One door design should hang on either side of a media console, 4,000 a year. Measure x from the end panel's inner face and z from mid height.

The opening is 580 high. At its far side a divider spans x = 475 to 493, and the door should cover the divider's front edge. The inner face lies 21 behind the cabinet's front, and the door may not stand proud of that front. Gaps at top, bottom and hinge side: 3.

Two bought cup hinges sit at z = ±200. Each needs a hole 35 across and 13 deep at x = 25.5, and two 3.5 x 16 screws at x = 31.5, 48 apart, through a 2.5 flange. A bar pull, 192 long, takes two M4 x 25 screws at 144 centres, in threads 10 deep. All four edges get 2 mm band.

Hanging on either hand asks for symmetry about mid height: hinges and pull are then placed alike whichever way up the door is, and one part serves both sides.

With 3 mm gaps the finished door is 490 x 574 mm. The board is cut to 486 x 570 for the bands. It is 18 mm faced MDF, which stays 3 mm behind the cabinet's front. Under the cup 5 mm of board remains, and under the 14.5 mm screw pilots 3.5 mm. The M4 x 25 screws still reach 7 mm into the pull.

The pull's two 4.5 mm holes go right through, 47 mm from the free edge. That is far from the hinges, so a light pull opens the door.

The router cuts the outline and bores every hole from the inner face, so the outer face shows only the two holes that the pull covers.

The model, in CadQuery:

```python
"""Door. x runs from the end panel's inner face, y from the door's inner face toward the cabinet's back, z up from mid height.
It is alike above and below its middle, so it hangs on either hand."""

import cadquery as cq

WIDTH = 1500
HEIGHT = 780
THICK, BOARD = 25, 18  # top, bottom and sides; dividers, shelves and doors: the nearest stock sheets
BAND_T = 2  # oak-print ABS edge band
OPEN_W = 464  # centre bay
FOOT_H = 10
LEG_H = 140
DOOR_GAP = 3
POST_SPAN = 144
PULL_INSET = 47
M4_CLEAR = 4.5
WOOD_L = 16
WOOD_PILOT = 2.5
END_ROOM = 1  # a blind hole is this much deeper than what goes into it
HINGE_SPAN = 400
CUP_D, CUP_DEEP, CUP_INSET = 35, 13, 22.5
CUP_SCREW_SPAN, CUP_SCREW_OFFSET, FLANGE_T = 48, 6, 2.5  # 48/6 screw pattern


def pair(span):
    return (-span / 2, span / 2)


BASE_Z = FOOT_H + LEG_H
DECK_Z, TOP_Z = BASE_Z + THICK, HEIGHT - THICK
INNER_H = TOP_Z - DECK_Z
SIDE_X, DIVIDER_X = WIDTH / 2 - THICK, OPEN_W / 2
DOOR_W, DOOR_H = SIDE_X - DOOR_GAP - DIVIDER_X, INNER_H - 2 * DOOR_GAP
CUP_X = DOOR_GAP + CUP_INSET
PULL_X = DOOR_GAP + DOOR_W - PULL_INSET

# points on the ZX plane are (z, x)
cup_holes = [(z + dz, CUP_X + CUP_SCREW_OFFSET) for z in pair(HINGE_SPAN) for dz in pair(CUP_SCREW_SPAN)]

door = (
    cq.Workplane("ZX")
    .moveTo(0, DOOR_GAP + DOOR_W / 2)
    .rect(DOOR_H - 2 * BAND_T, DOOR_W - 2 * BAND_T)
    .extrude(-BOARD)
    .pushPoints([(z, CUP_X) for z in pair(HINGE_SPAN)])
    .hole(CUP_D, CUP_DEEP)
    .pushPoints(cup_holes)
    .hole(WOOD_PILOT, WOOD_L - FLANGE_T + END_ROOM)
    .pushPoints([(z, PULL_X) for z in pair(POST_SPAN)])
    .hole(M4_CLEAR)
)

result = door
```
